The sliding plate of a palletiser runs on small wheels inside two rails in a dusty packing hall. At each corner of the plate this part sweeps the track ahead of the wheels, guides the plate sideways with 1 mm of play, and strikes the end stops. Above the rail's underside, the track is at 4 mm and the guiding strip's edge at 60 mm. Between that strip and the plate's folded edge there are 13.5 mm. The folded edge is 4 mm thick and has holes for M5 x 16 screws at 20 and 44 mm. The stops are 12 mm rubber buffers, centred 14 mm up at one end and 42 mm at the other, about 7 mm from the strip. Each corner may strike with 0.95 kN. The need is 240 a year.

One block can do all three jobs if it slides well on painted steel without grease, which would hold the dust. That points to acetal. At 240 a year I mill it from sheet, since a mould would not pay.

The gap is 13.5 mm and the play 1 mm, so the block is 12.5 mm thick. It reaches from 4.5 to 57 mm up: 0.5 mm above the track, close enough to push dust and scraps of card along, and 3 mm below the strip's edge. That height also puts solid material in front of both stops. On a 12 mm buffer, 0.95 kN gives 8.4 MPa, which acetal bears easily.

It is 30 mm long. The two M5 threads are cut straight into the plastic. After the 4 mm edge, 12 mm of each screw engages, so no nut stands proud on the sliding face.

The model, in FreeCAD:

```python
"""Wiper. Clears the track ahead of the wheels, guides the plate sideways and meets the bumpers."""

import FreeCAD as App
import Part
from FreeCAD import Vector

RAIL_Y = 535
RAIL_STRIP_T = 3
GUIDE_PLAY = 1
PLATE_T = 4
PLATE_Y = 555.5
WIPER_L, WIPER_Z, WIPER_HOLES = 30, (4.5, 57), (20, 44)
WIPER_T = PLATE_Y - PLATE_T - RAIL_Y - RAIL_STRIP_T - GUIDE_PLAY


def holes(points, d):
    return [Part.makeCylinder(d / 2, WIPER_T, Vector(x, -WIPER_T / 2, z), Vector(0, 1, 0)) for x, z in points]


def field(u, v, r):
    """A block between the limits u in x and v in z, with round corners."""
    box = Part.makeBox(u[1] - u[0], WIPER_T, v[1] - v[0], Vector(u[0], -WIPER_T / 2, v[0]))
    return box.makeFillet(r, [e for e in box.Edges if e.BoundBox.YLength > WIPER_T / 2])


part = field((-WIPER_L / 2, WIPER_L / 2), WIPER_Z, 2)
part = part.cut(holes([(0, z) for z in WIPER_HOLES], 5))

result = part
Part.show(result)
```
